- Outer shell of a heated glue barrel: it insulates a sleeve at 200 °C and covers its wiring.
- Datum: the shell's lower end, on the barrel's axis. The barrel is 156 mm high.
- Sleeve: goes in from below. 49.8 mm across from 14 to 64 mm up, 42 mm from 76 to 146 mm, 48 mm from there to the top.
- Nose piece: a collar 54.8 mm across fills the lower 13.5 mm.
- Mounting bracket: 24 mm wide, 28 mm high, reaches the sleeve from the rear, centred 99.5 mm up.
- Strap: 15 mm high, centred 73.5 mm up, grips the shell on a diameter of 63 mm. Levelling the tips lowers the barrel in it by up to 3.5 mm.
- Heater lead: M10 cord grip, 122 mm up, 45° between right and rear.
- Screws: M3, at front, rear, left and right. Four, 8.5 mm up, pass through the nose piece into the sleeve's foot, which is 30 mm across. Four, 149.5 mm up, go into the sleeve's upper end.
- Lid: screws into the sleeve and covers the shell's top. Its underside is 157 mm up.
- The shell carries no glue pressure. 300 a year.

PTFE stands 200 °C, insulates and sheds glue. The shell is turned from thick-walled tube with a bore under 48 mm, to 63 mm outside and 55 mm inside, which leaves 2.6 mm of still air round the thickest part of the sleeve.

The top 9.5 mm narrows to 48.2 mm and centres on the sleeve's upper end. The sleeve can still enter from below.

PTFE grows far more than aluminium. The shell is pinned at its foot by four M3 screws, 8.5 mm up. With the shell at 110 °C it may grow about 1 mm past the sleeve at the four upper screws, 149.5 mm up, and 1.1 mm at the top. Round holes 4.5 mm wide would allow the 3 mm screws only 0.75 mm, which is 0.25 mm too little. The upper holes are therefore upright slots, 4.5 mm wide and 5.5 mm high, which allow 1.25 mm. A shell as high as the barrel would have only 1 mm under the lid, so this one ends 0.5 mm lower, 155.5 mm up, and has 1.5 mm. A hot test must show whether that is enough.

A window 24.6 × 36 mm lets the bracket through with 4 mm above and below. Its lower edge starts 0.5 mm above the strap. With the barrel set fully down it dips 3 mm into it, which leaves 12 mm of full ring to grip. A 10.2 mm hole takes the cord grip. Window, slots and cross holes follow after turning.

CAD program (FreeCAD, mm):

```python
"""Right jacket."""

import FreeCAD as App
import Part
from FreeCAD import Vector

RIGHT = Vector(1, 0, 0)
UP = Vector(0, 0, 1)
RIGHT_D = 63
RIGHT_H = 156
RIGHT_Z = 195
RIM_SCREWS_Z = (8.5, 149.5)
RIGHT_LEAD_Z = 122
RIGHT_LEAD_TURN = 45
JACKET_BORE = 55
WAIST_D = 30
LAND_D = 48
LAND_L = 10
MOUNT_WINDOW = (24.6, 36)
RIGHT_MOUNT_Z = 294.5
GRIP_THREAD = 10
CLEARANCE = {3: 3.4, 4: 4.5, 5: 5.5, 6: 6.6}


def around(r, z, turns):
    """Places on a barrel that look outward."""
    outward = App.Placement(Vector(r, 0, z), App.Rotation(UP, RIGHT))
    return [App.Placement(Vector(), App.Rotation(UP, a)) * outward for a in turns]


QUARTERS = (0, 90, 180, 270)
CONE_SCREWS = around(RIGHT_D / 2, RIM_SCREWS_Z[0], QUARTERS)  # they pin jacket and cone to the sleeve's foot
CONE_SCREWS_GRIP = (RIGHT_D - WAIST_D) / 2
SLEEVE_SLOT = (CLEARANCE[4], 5.5)  # upright, for the upper M3 screws: lets the hot jacket grow 1.25 past the sleeve


def rounded(width, height, radius, z, start, end):
    """A bar with rounded corners that runs along y from start to end, with its middle at height z."""
    bar = Part.makeBox(width, end - start, height, Vector(-width / 2, start, z - height / 2))
    return bar.makeFillet(radius, [e for e in bar.Edges if e.BoundBox.YLength > (end - start) / 2])


def turned(profile):
    """Revolves corners (radius, z) about z."""
    points = [Vector(r, 0, z) for r, z in profile]
    return Part.Face(Part.makePolygon(points + points[:1])).revolve(Vector(), UP, 360)


def bore(places, d, depth):
    """Holes that go down from places."""
    hole = Part.makeCylinder(d / 2, depth, Vector(0, 0, -depth))
    return [hole.transformed(p.toMatrix()) for p in places]


R_JACKET = JACKET_BORE / 2
R_LAND = LAND_D / 2
LAND_Z = RIGHT_H - LAND_L
JACKET_TOP = RIGHT_H - 0.5  # 1.5 under the lid, as room to grow
RIGHT_JACKET = [(R_JACKET + 0.5, 0), (RIGHT_D / 2 - 0.5, 0), (RIGHT_D / 2, 0.5), (RIGHT_D / 2, JACKET_TOP), (R_LAND + 0.1, JACKET_TOP),
                (R_LAND + 0.1, LAND_Z + 0.5), (R_LAND + 0.6, LAND_Z), (R_JACKET, LAND_Z), (R_JACKET, 0.5)]

GRIP = around(RIGHT_D / 2, RIGHT_LEAD_Z, [RIGHT_LEAD_TURN])[0]

jacket = turned(RIGHT_JACKET)
mount_window = rounded(*MOUNT_WINDOW, 3.5, RIGHT_MOUNT_Z - RIGHT_Z, 0, RIGHT_D)  # where the bracket passes the jacket
cuts = [mount_window]
cuts += bore(CONE_SCREWS, CLEARANCE[3], CONE_SCREWS_GRIP + 2)
slot = rounded(*SLEEVE_SLOT, 2, RIM_SCREWS_Z[1], -RIGHT_D, RIGHT_D)
for turn in (0, 90):  # front and rear, then left and right
    cuts.append(slot.rotated(Vector(), UP, turn))
cuts += bore([GRIP], GRIP_THREAD + 0.2, 8)
for piece in cuts:
    jacket = jacket.cut(piece)

result = jacket
Part.show(result)
```
